At the rear of a survey robot, an antenna mast stands on a block that slides in and out by hand. We need the plate between mast and block, which is also what the user pulls on.

Datum: the mast's axis. The mast's foot is 18 mm across and is held by an M8 screw from below; the screw's head has its own pocket in the block. The block's top is flat, 60 mm wide, from 42 mm behind the axis to 39.3 mm ahead. It has four M6 threads, 21 mm ahead and behind, 23 mm to each side. A fixed bridge begins 42 mm ahead. Behind, there is room up to 90 mm from the axis.

The antenna's lead has to get down through the plate behind the mast. Someone may lean 100 N on the rear edge. Rain, bare hands, 200 a year.

The plate is a flat piece of aluminium 6061-T6, 8 mm thick, laser cut and anodised clear. It is light at the end of a slide, and it stays clean in the hand.

It is 66 mm wide and ends flush with the block's front, clear of the bridge. At the rear it reaches 80 mm from the axis, 38 mm past the block. That overhang holds the pull: a slot 27 × 42 mm for two fingers, with 8 mm corners. The lead goes down through the same slot. The rear corners are rounded to 18 mm for the hand. The laser leaves edges square and sharp, and here bare fingers pull and the lead rubs. So the edges of the slot and of the whole outline are rounded to 1 mm, above and below, before the plate is anodised.

Beside the slot 24 mm of plate remains. 100 N at the edge, 37 mm away, gives 3.7 N m on 24 × 8² / 6 = 256 mm³, less 6 mm³ for the rounded edges, or 15 MPa.

The M6 holes are 6.6 mm, narrower than the plate is thick, so they are drilled rather than lasered. The M8 hole is 9 mm.

The model, in FreeCAD:

```python
"""Antenna plate. x runs forward, z up; the mast's axis stands at x = -98, y = 0, and the block's top lies at z = 372."""

import FreeCAD as App
import Part
from FreeCAD import Vector

SIDES = (-1, 1)  # right, left
CLEAR = {3: 3.4, 4: 4.5, 5: 5.5, 6: 6.6, 8: 9}
CARRIAGE = (61.4, 34, 28)
CARRIAGE_X = (-28, 56)
BLOCK_X = (-140, CARRIAGE_X[0] - CARRIAGE[0] / 2)
BLOCK_Z = (344, 372)
ARM_T, ARM_END, ARM_Y, ARM_R, ARM_SLOT_X, ARM_SLOT_Y, ARM_SLOT_R = 8, -178, 33, 18, (-168, -141), 21, 8
ARM_BOLT_X, ARM_BOLT_Y, REAR_MAST_X = (-119, -77), 23, -98
ARM_EDGE = 1  # rounds the laser's sharp edges for bare fingers and the antenna's lead


def rounded_plate(x, y, z, rear_r, front_r):
    """A plate from -y to y with its upright edges rounded."""
    plate = Part.makeBox(x[1] - x[0], 2 * y, z[1] - z[0], Vector(x[0], -y, z[0]))
    for end, r in zip(x, (rear_r, front_r)):
        corners = [e for e in plate.Edges if e.BoundBox.ZLength > 1 and abs(e.CenterOfMass.x - end) < 1e-3]
        plate = plate.makeFillet(r, corners)
    return plate


def holes(d, places, z):
    return [Part.makeCylinder(d / 2, z[1] - z[0], Vector(x, y, z[0])) for x, y in places]


def both(x, y):
    return [(x, s * y) for s in SIDES]


ARM_BOLTS = [p for x in ARM_BOLT_X for p in both(x, ARM_BOLT_Y)]

z = (BLOCK_Z[1], BLOCK_Z[1] + ARM_T)
plate = rounded_plate((ARM_END, BLOCK_X[1]), ARM_Y, z, ARM_R, 2)
plate = plate.cut(rounded_plate(ARM_SLOT_X, ARM_SLOT_Y, z, ARM_SLOT_R, ARM_SLOT_R))  # finger slot
rims = [e for e in plate.Edges if min(abs(e.CenterOfMass.z - level) for level in z) < 1e-3]
plate = plate.makeFillet(ARM_EDGE, rims)  # outline and slot, before the holes are drilled
plate = plate.cut(holes(CLEAR[6], ARM_BOLTS, z) + holes(CLEAR[8], [(REAR_MAST_X, 0)], z))

result = plate
Part.show(result)
```
